Three hydraulic cylinders in a busbar machine use the same part to close the rod end and to guide and seal the rod. Depths are from the barrel's mouth.

- Barrel: 125 mm bore. An M135 x 2 thread fills the first 28 mm and ends in a 5 mm relief and a shoulder. An 8 mm oil port lies at 54 mm.
- Rod: 63 mm, hard chromed.
- Piston: stops against this part at 60 mm. Oil must still reach its face there, to start the return.
- Seals to be housed: rod seal 63 x 78 x 10, wiper 63 x 71 x 5 with a lip 8 high, guide tape 15 x 1.5, O-ring 119 x 3.5 with a 1.4 mm back-up ring.
- Load: 250 bar, and 306 kN from the piston at the end of its stroke.
- Only the wiper's lip may stand out of the barrel.
- Copper dust settles on the rod.
- Quantity: 600 a year.

Sealing depends on the rod running true to the barrel. The spigot, the bore and all seal grooves are therefore turned in one chucking, after the thread. Ductile iron turns cleanly and is tough enough for a thread that the piston strikes.

- **Thread:** about 22 mm engages beyond the relief. Where they would shear, its teeth fill about three quarters of that length: 306,000 / (π x 132.8 x 0.75 x 22) = 44 MPa.
- **Nose:** the inner 12 mm is only 100 mm across. With the piston against it, oil still acts on a ring of π/4 x (125² - 100²) = 4,418 mm².
- **Bore:** at 63.4 mm it stays about 0.2 mm off the rod, which touches only tape and seals. From the oil outward come tape, rod seal and wiper. The wiper's lip ends 1 mm outside, where it pushes dust off the rod.
- **Outer seal:** the O-ring's groove is 6.1 mm wide, with room for the back-up ring on the side away from the oil.
- **Fitting:** the face is flush with the barrel, so two 8 mm holes take a pin spanner.

The part in CadQuery (millimetres):

```python
"""Gland. z = 0 is its inner face, 60 mm deep in the barrel; z runs outward to the mouth."""

import cadquery as cq

SIDES = (-1, 1)
RUNNING = 0.05
BORE = 125
ROD_D = 63
GLAND_NOSE = 12
GLAND_SPIGOT = 20
GLAND_THREAD_L = 28
GLAND_THREAD = 135
NOSE_D = 100
GLAND_H = GLAND_NOSE + GLAND_SPIGOT + GLAND_THREAD_L
ROD_SEAL = (ROD_D, 78, 10)
WIPER = (ROD_D, 71, 5)
SEAL_ROOM = 1
ROD_SEAL_Z = 34
WIPER_Z = 53
WIPER_MOUTH = 69
GUIDE_RING = (ROD_D, 66, 15)
SEAL_GAP = 0.2
GUIDE_RING_Z = 12
GLAND_RING, GLAND_RING_Z, BACK_UP_T = (119, 3.5), 19.5, 1.4  # O-ring: bore, cord
GROOVE_W = 1.35  # of an O-ring's cord
SPANNER_HOLE = 8


def groove(floor, z, width):
    """A groove round the outside, from z upward."""
    return cq.Workplane("XY", origin=(0, 0, z)).circle(floor).circle(floor / 2).extrude(width)


def ring_groove(ring, z, more=0):
    """Floor, start and width of the groove for an O-ring that lies at z."""
    bore, cord = ring
    return bore, z - GROOVE_W * cord / 2, GROOVE_W * cord + more


def gland_grooves():
    """In its bore, from the oil outward: guide ring, rod seal, wiper."""
    return [(outside, z - room, width + room) for (_, outside, width), z, room in ((GUIDE_RING, GUIDE_RING_Z, 0), (ROD_SEAL, ROD_SEAL_Z, SEAL_ROOM), (WIPER, WIPER_Z, 0))]


r, neck, bore, mouth, thread = (BORE - RUNNING) / 2, GLAND_NOSE + GLAND_SPIGOT, ROD_D / 2 + SEAL_GAP, WIPER_MOUTH / 2, GLAND_THREAD / 2
gland = (
    cq.Workplane("XZ")
    .moveTo(bore, 1)
    .lineTo(bore + 1, 0)
    .lineTo(NOSE_D / 2 - 1, 0)
    .lineTo(NOSE_D / 2, 1)
    .lineTo(NOSE_D / 2, GLAND_NOSE - 1)
    .tangentArcPoint((NOSE_D / 2 + 1, GLAND_NOSE), relative=False)
    .lineTo(r - 1, GLAND_NOSE)
    .lineTo(r, GLAND_NOSE + 2)
    .lineTo(r, neck)
    .lineTo(thread - 1.2, neck)
    .lineTo(thread, neck + 1.2)
    .lineTo(thread, GLAND_H - 1.2)
    .lineTo(thread - 1.2, GLAND_H)
    .lineTo(mouth, GLAND_H)
    .lineTo(mouth, WIPER_Z)
    .lineTo(bore, WIPER_Z)
    .close()
    .revolve(360, (0, 0, 0), (0, 1, 0))
)
for outside, z, width in gland_grooves():
    gland = gland.cut(cq.Workplane("XY", origin=(0, 0, z)).circle(outside / 2).extrude(width))
gland = gland.cut(groove(*ring_groove(GLAND_RING, GLAND_RING_Z, BACK_UP_T)))
gland = gland.cut(
    cq.Workplane("XY", origin=(0, 0, GLAND_H))
    .pushPoints([(0, s * 52) for s in SIDES])
    .circle(SPANNER_HOLE / 2)
    .extrude(-SPANNER_HOLE)
)

result = gland
```
